A palletizer stands over a pallet that a truck pushes in along the floor between two steel feet. We need the piece that steers the pallet to the middle, two on each foot. The feet's inner walls are vertical, 51 mm high and 1,291 mm apart; the pallet is 1,200 mm wide and 72 mm high, and should end up with about 5 mm of play on each side. Drivers come in up to 35 mm off line. Expect 500 N sideways from the pallet and 1,000 N downwards when somebody steps on the piece. The floor gets hosed. We build 50 machines a year, so 200 pieces.

With the pallet centred, 45.6 mm is left to each foot's wall. Less 5 mm of play, the guide reaches out 40.6 mm.

It's a flat S235 profile, laser-cut from 9.5 mm plate and welded to the wall along its 150 mm back. Guide and foot are painted together after welding, because bare S235 would rust on a hosed floor. The first 100 mm is a ramp that rises from 5 mm to full reach, about 20 degrees, so a pallet 35 mm off line meets a slope and not an end face. The remaining 50 mm runs parallel to the pallet and holds it straight. A 20 mm radius joins the two, so that no corner digs into the pallet's edge.

The guide has its full reach only over the last 50 mm, so only that much of the root is counted for a step at the tip: 1,000 N bends it with 1,000 x 40.6 / (50 x 9.5² / 6) = 54 MPa, which is little for S235. The profile is the same on both faces, so one piece serves left and right.

The model, in CadQuery:

```python
"""Pallet guide. X runs from the foot's wall toward the pallet."""

import cadquery as cq

p6 = 9.53
pallet_w = 1200
side_x = 671
column_w = 50.8
pallet_play = 5
pallet_guide_l = 150
pallet_lead = 100
tie_l = 2 * side_x - column_w

reach = (tie_l - pallet_w) / 2 - pallet_play
guide = (
    cq.Workplane("XY")
    .polyline([
        (0, -pallet_guide_l),
        (5, -pallet_guide_l),
        (reach, pallet_lead - pallet_guide_l),
        (reach, 0),
        (0, 0),
    ])
    .close()
    .extrude(p6 / 2, both=True)
    .edges(cq.selectors.NearestToPointSelector((reach, pallet_lead - pallet_guide_l, 0)))
    .fillet(20)
    .edges(cq.selectors.NearestToPointSelector((reach, 0, 0)))
    .fillet(5)
)

result = guide
```
